Four cables, a bundle about 36 mm across, run down through the hollow drive of a robot's forearm. This part keeps the drive's grease away from them.

Heights in mm from the underside of the forearm's adapter, upward:
- Adapter, which turns with the forearm: bore Ø55 from 0 to 24, four M5 threads in its underside on Ø71, at 45° to the main axes.
- Hollow drive shaft, bore Ø58, which spins round the part at up to 735 rpm.
- Lip seal 55 × 72 × 8 in the fixed housing, from 138 to 146. The housing's boss ends at 152.
- A cable grommet begins at 165.

The part goes in from below, turns ±200° with the adapter, and must be grease-tight at both ends. The cables twist inside it and must not chafe. 200 a year.

The seal and the adapter's bore set the outside at 55, and I turn it to 54.96. That leaves 1.5 mm to the spinning shaft all round. A bore of 47 gives the bundle room to twist and leaves a wall of 4, stiff enough to run true in the seal from one end only.

It hangs on a flange, Ø84 and 6 thick, with four M5 screws from below. A 2 mm O-ring in a groove 14 above the flange seals it in the adapter's bore.

The tube is 162 long above its flange. It ends 10 above the housing's boss, so that nothing lying there runs in, and 3 below the grommet. A 1.5 chamfer outside the top opens the seal's lip on the way in. Both mouths are chamfered inside for the cables.

Steel C45 gives the lip a hard enough track at this slow turning. Turning it from hollow bar saves most of the boring, and it is blackened.

CAD program (build123d, mm):

```python
"""J4 cable tube."""

import math
from collections import namedtuple
from build123d import *

FOREARM = 1600
FIT = 0.04
LEAD = 1  # chamfer inside the tube's lower mouth, for the cables; cut edges that are drawn square are broken 0.2 to 0.5, in the tumbler or by hand
PITCH = {3: 0.5, 4: 0.7, 5: 0.8, 6: 1, 8: 1.25, 10: 1.5, 12: 1.75, 16: 2, 20: 2.5, 24: 3}
TAP_DRILL = {3: 2.5, 4: 3.3, 5: 4.2, 6: 5, 8: 6.8, 10: 8.5, 12: 10.2, 16: 14, 20: 17.5, 24: 21}
CLEARANCE = {3: 3.4, 4: 4.5, 5: 5.5, 6: 6.6, 8: 9, 10: 11, 12: 13.5, 16: 17.5, 20: 22}
SPIGOT_HEIGHT, TUBE_RING_AT = 6, 14


def ring(count, circle, start=0.0):
    """Points evenly spaced on a bolt circle."""
    return [polar(circle / 2, start + 360 * k / count) for k in range(count)]


def polar(radius, degrees):
    return radius * math.cos(math.radians(degrees)), radius * math.sin(math.radians(degrees))


Stage = namedtuple("Stage", "module pinion wheel width angle face hub bearing seal tube_bore sleeve_bore bolts backlash")
J4_STAGE = Stage(1.5, 27, 110, 14, 90, 82, 6, (65, 85, 10), (55, 72, 8), 47, 58, (6, 79, 5), 0.1)
ADAPTER_UNDER = 1164
J4_TUBE_FLANGE, J4_TUBE_BOLTS, J4_TUBE_TOP = (84, 6), ring(4, 71, 45), -280


def down(x, y, z):
    return Plane((x, y, z), (1, 0, 0), (0, 0, -1))


def outline(points, blends=False):
    """A closed wire through corners (u, v) or (u, v, radius); with blends the corners are cubic curves, which loft lightly."""
    spots, runs = [Vector(*p[:2]) for p in points], []
    for k, p in enumerate(points):
        here = spots[k]
        if len(p) < 3 or not p[2]:
            runs.append([here])
            continue
        a, b = (spots[k - 1] - here).normalized(), (spots[(k + 1) % len(spots)] - here).normalized()
        half = math.acos(a.dot(b)) / 2
        leg, handle = p[2] / math.tan(half), p[2] * 4 / 3 * math.tan(math.pi / 4 - half / 2)
        between = [here + a * (leg - handle), here + b * (leg - handle)] if blends else [here + (a + b).normalized() * (p[2] / math.sin(half) - p[2])]
        runs.append([here + a * leg, *between, here + b * leg])
    edges = []
    for run, after in zip(runs, runs[1:] + runs[:1]):
        if len(run) > 1:
            edges.append(Edge.make_bezier(*run) if blends else Edge.make_three_point_arc(*run))
        if (run[-1] - after[0]).length > 1e-6:
            edges.append(Edge.make_line(run[-1], after[0]))
    return Wire(edges)


def shape(points):
    """A face in the xy plane that looks up."""
    turning = sum(p[0] * q[1] - q[0] * p[1] for p, q in zip(points, [*points[1:], points[0]]))
    return Face(outline(points if turning > 0 else points[::-1]))


def oblong(width, height, radius=0, x=0, y=0):
    return shape([(x + sx * width / 2, y + sy * height / 2, radius) for sx, sy in ((-1, -1), (1, -1), (1, 1), (-1, 1))])


def disc(d, x=0, y=0):
    return Face(Wire.make_circle(d / 2, Plane((x, y, 0))))


def spin(points, plane=Plane.XY, mode=Mode.ADD):
    """Revolves a half section (radius, height) about the plane's normal."""
    revolve(plane.location * (Plane.XZ * shape(points)), Axis(plane.origin, plane.z_dir), mode=mode)


Cut = namedtuple("Cut", "note kind plane size depth spots lead above around pitch", defaults=(0, ((0, 0),), 0, 0, 0, 0))
DRILL_POINT = 0.3  # diameters, 118 degrees


def drilled(note, plane, d, depth, spots=((0, 0),), above=0):
    return Cut(note, "drill", plane, d, depth, spots, 0, above)


def pilot_drill(cut):
    """Diameter and full depth of the drill that makes or prepares a hole."""
    if cut.kind == "tap":
        return TAP_DRILL[cut.size] if cut.pitch == PITCH[cut.size] else cut.size - cut.pitch, cut.depth + 3 * cut.pitch
    return (cut.size, cut.depth) if cut.kind == "drill" else (cut.size - 0.15, cut.depth + 2 * (cut.kind == "ream"))


def cutter(cut):
    """The room that one spot of a cut leaves."""
    if isinstance(cut.size, tuple):
        face = oblong(*cut.size) - disc(cut.around) if cut.around else oblong(*cut.size)
        return Solid.extrude(Pos(0, 0, -cut.depth) * face.face(), (0, 0, cut.depth + cut.above))
    r, top, inner = cut.size / 2, cut.above, cut.around / 2
    if cut.kind in ("land", "back"):
        return Solid.revolve(Plane.XZ * shape([(inner, 0), (r, 0), (r, top), (inner - cut.lead, top), *[(inner, top - cut.lead)] * bool(cut.lead)]), 360, Axis.Z)
    side = [(r + cut.lead, top), *[(r + cut.lead, 0)] * bool(top), (r, -cut.lead)] if cut.lead else [(r, top)]
    if cut.kind in ("face", "seat", "pocket"):
        floor = [(r, -cut.depth), (0, -cut.depth)]
    else:
        d, depth = pilot_drill(cut)
        floor = [(r, -cut.depth), *[(d / 2, -cut.depth), (d / 2, -depth)] * (depth > cut.depth), (0, -depth - DRILL_POINT * d)]
    return Solid.revolve(Plane.XZ * shape([(0, top), *side, *floor]), 360, Axis.Z)


def machine(cuts):
    add([cut.plane.location * Pos(*spot) * tool for cut in cuts for tool in [cutter(cut)] for spot in cut.spots], mode=Mode.SUBTRACT)


def chamfered(points, size=0.5):
    """Breaks the corners that are marked with a third item."""
    out = []
    for k, p in enumerate(points):
        if len(p) < 3:
            out.append(p)
            continue
        for other in (points[k - 1], points[(k + 1) % len(points)]):
            step = (size if p[2] is True else p[2]) / math.dist(p[:2], other[:2])
            out.append((round(p[0] + (other[0] - p[0]) * step, 3), round(p[1] + (other[1] - p[1]) * step, 3)))
    return out


def oring_groove(cord):
    """Width and depth for a squeeze of a fifth."""
    return round(1.35 * cord, 1), round(0.8 * cord, 1)


def tube_section(stage, flange, length, ring_at, cord, mouth):
    r, bore, (width, depth) = (stage.seal[0] - FIT) / 2, stage.tube_bore / 2, oring_groove(cord)
    return chamfered([(bore, -flange[1], mouth), (flange[0] / 2, -flange[1], True), (flange[0] / 2, 0), (r, 0), (r, ring_at - width / 2), (r - depth, ring_at - width / 2),
                      (r - depth, ring_at + width / 2), (r, ring_at + width / 2), (r, length, 1.5), (bore, length, 1)])


J4_TUBE = tube_section(J4_STAGE, J4_TUBE_FLANGE, FOREARM + J4_TUBE_TOP - ADAPTER_UNDER + SPIGOT_HEIGHT, TUBE_RING_AT, 2, LEAD)
J4_TUBE_CUTS = [drilled("flange screws", down(0, 0, -J4_TUBE_FLANGE[1]), CLEARANCE[5], J4_TUBE_FLANGE[1] + 1, J4_TUBE_BOLTS)]
section = J4_TUBE
cuts = J4_TUBE_CUTS

with BuildPart() as piece:
    spin(section)
    if cuts:
        machine(cuts)

result = piece.part
```
